Two circuit boards and two modules have to slide in and out of a sealed tube together with its end cover. Design what carries them. Datum: the cover's inner face and the tube's axis.

- Tube: 140 mm bore. An encoder stands 263 mm from the cover; keep the last 30 mm before it free for coiled leads.
- Cover: two M5 threads, 27 mm above the axis and 18 mm to each side.
- Socket leads leave the cover all round. For the first 30 mm, stay within 35 mm to each side of the middle and below 37 mm above the axis.
- Boards: 92 long, 100 wide, holes 84 × 92 apart, on M3 stand-offs 8 mm high. Connectors are 11 mm high, and leads need 16 mm above them.
- Modules: 72 long, 78 wide, 28 high, each with two M4 screws 62 mm apart lengthwise.

The electronics weigh 0.6 kg. The robot jolts over weld beads. Two are needed yearly.

One sheet does the job: a flat plate with a foot bent up against the cover. It is 5052-H32, 4 mm thick, laser-cut and bent with an inner radius of 6 mm. At 4 mm the M3 and M4 threads can be tapped straight into the plate.

The plate lies 10 mm above the axis, with boards on top and modules below. It is 116 mm wide, which leaves about 10 mm to the tube's wall for leads. The boards stand end to end, centred 81 and 177 mm from the cover, and the plate ends at 226 mm.

Near the cover it narrows to a neck 56 mm wide, so the socket leads pass on both sides. The foot is 26 mm high and stays under the upper sockets.

The neck is the weak section. Electronics and plate bend it with about 1.1 N m, or 7 MPa. Even a jolt of five times that is far below yield.

The part in build123d (millimetres):

```python
"""Electronics tray. It lies on z = 0 and runs along +x from its foot, whose seat is x = 0."""

from build123d import *

CLEAR = {3: 3.4, 4: 4.5, 5: 5.5, 6: 6.6, 8: 9, 10: 11}
TRAY_T, TRAY_W, TRAY_L, TRAY_UP, TRAY_NECK, TRAY_NECK_L, TRAY_FOOT, TRAY_BEND_R = 4, 116, 226, 10, 56, 30, 26, 6
TRAY_SCREWS = (18, 27)
BOARD_HOLES = (84, 92)
BOARDS_AT = (81, 177)
MODULE_SCREWS = 62
BOARD_SCREWS = [(at + a * BOARD_HOLES[0] / 2, b * BOARD_HOLES[1] / 2) for at in BOARDS_AT for a in (1, -1) for b in (1, -1)]
MODULE_HOLES = [(at + a * MODULE_SCREWS / 2, 0) for at in BOARDS_AT for a in (1, -1)]

outer = TRAY_BEND_R + TRAY_T
with BuildPart() as tray:
    with BuildSketch(Plane.XZ) as side:
        Polygon((0, 0), (TRAY_NECK_L, 0), (TRAY_NECK_L, TRAY_T), (TRAY_T, TRAY_T), (TRAY_T, TRAY_FOOT), (0, TRAY_FOOT), align=None)
        fillet(side.vertices().sort_by_distance((0, 0, 0))[0], outer)
        fillet(side.vertices().sort_by_distance((TRAY_T, TRAY_T, 0))[0], TRAY_BEND_R)
    extrude(amount=TRAY_NECK / 2, both=True)
    with BuildSketch():
        with Locations((TRAY_NECK_L, 0)):
            RectangleRounded(TRAY_L - TRAY_NECK_L, TRAY_W, 4, align=(Align.MIN, Align.CENTER))
        with Locations(*BOARD_SCREWS):
            Circle(3 / 2, mode=Mode.SUBTRACT)  # M3
        with Locations(*MODULE_HOLES):
            Circle(4 / 2, mode=Mode.SUBTRACT)  # M4
    extrude(amount=TRAY_T)
    with BuildSketch(Plane.YZ):
        with Locations(*[(side * TRAY_SCREWS[0], TRAY_SCREWS[1] - TRAY_UP) for side in (1, -1)]):
            Circle(CLEAR[5] / 2)
    extrude(amount=TRAY_T, mode=Mode.SUBTRACT)

result = tray.part
```
